A sliding counterweight is a stack of slabs clamped on both sides of a carriage by two M10 tie rods. This is the last slab on one side. The datum is the carriage's front face and the lever's axis: x rearward, z up.

- Tie rods at x 35, z 20 and z −110. They end flush with this slab's outer face, and this end of the stack has no room for nuts.
- The slab starts 100 mm from the mid-plane; the cover's wall is at 127 mm.
- The cover leaves this outline (x, z): (−71, −131), (170, −131), (168, −108), (154, −36), (104, 86), (46, 86), (−71, −22).
- At the rear end of the travel, fixed arms fill z −123 to −111 from x 78 rearward.
- At the front end, a 9 mm hexagon post is centred at x −55, z −54, right across the slab.
- At least 5 kg.
- 200 a year.

The job is mass in a tight outline, so this is 20 mm steel plate cut to follow the space with up to 3 mm to spare. It weighs 5.6 kg: roughly 35,900 mm² × 20 mm of steel.

Laser cutting gives the odd outline for nothing extra. The lower edge steps up from z −128 to −108 behind x 75, so the tail passes over the fixed arm. A notch 20 mm wide in the front edge swallows the post at the other end of the travel.

There is no room for nuts, so the slab itself is the nut. Both M10 holes are tapped through its full 20 mm, two diameters of thread, and the rods end flush. S235 is the cheapest dense material that takes a thread. The holes are drilled and tapped in a jig, so they line up with the rest of the stack.

CAD program (OpenSCAD, mm):

```openscad
// Outer cheek.

$fn = 96;

CROSS_HEAD = 355;
SCREW_Z = -54;
CARRIAGE_L = 70;
CARRIAGE_SIDE = 40;
DISC_T = 20;
DISCS = 3;
WEIGHT_HALF = CARRIAGE_SIDE + (DISCS + 1) * DISC_T;
SHELL_START = 275;
TIE_BOLT_D = 10;
TIE_SPOTS = [for (z = [20, -110]) [CARRIAGE_L / 2, z]];
ARC_STEPS = 24;

function unit(v) = v / norm(v);

// Points of the arc that rounds a corner.
function corner(before, at, after, radius) =
    let (
        u = unit(before - at),
        v = unit(after - at),
        half = acos(u * v) / 2,
        centre = at + unit(u + v) * radius / sin(half),
        start = at + u * radius / tan(half) - centre,
        from = atan2(start[1], start[0]),
        sweep = sign(cross(-u, v)) * (180 - 2 * half)
    )
    [for (k = [0 : ARC_STEPS])
        let (angle = from + sweep * k / ARC_STEPS)
        centre + radius * [cos(angle), sin(angle)]];

// A polygon of [a, b, corner radius].
module contour(corners) {
    n = len(corners);
    at = [for (c = corners) [c[0], c[1]]];
    polygon([for (k = [0 : n - 1])
        each corner(at[(k + n - 1) % n], at[k], at[(k + 1) % n], corners[k][2])]);
}

module slot(width, start, end) {
    hull()
        for (spot = [start, end])
            translate(spot) circle(d = width);
}

// Its outline fills the cover's rear at one end of the travel and its nose at the other,
// where a notch clears the cover's pillar.
module weight_plate_outline() {
    pillar_x = SHELL_START + 25 - CROSS_HEAD;
    difference() {
        contour([
            [-68, -128, 10], [75, -128, 4], [75, -108, 4], [165, -108, 10],
            [155, -36, 380], [102, 83, 10], [46, 83, 10], [-68, -23, 10]
        ]);
        slot(20, [pillar_x - 20, SCREW_Z], [pillar_x, SCREW_Z]);
    }
}

module outer_cheek() {
    translate([0, WEIGHT_HALF, 0])
        rotate([90, 0, 0])
            linear_extrude(DISC_T)
                difference() {
                    weight_plate_outline();
                    // Tapped holes for the tie bolts
                    for (spot = TIE_SPOTS)
                        translate(spot) circle(d = TIE_BOLT_D);
                }
}

outer_cheek();
```
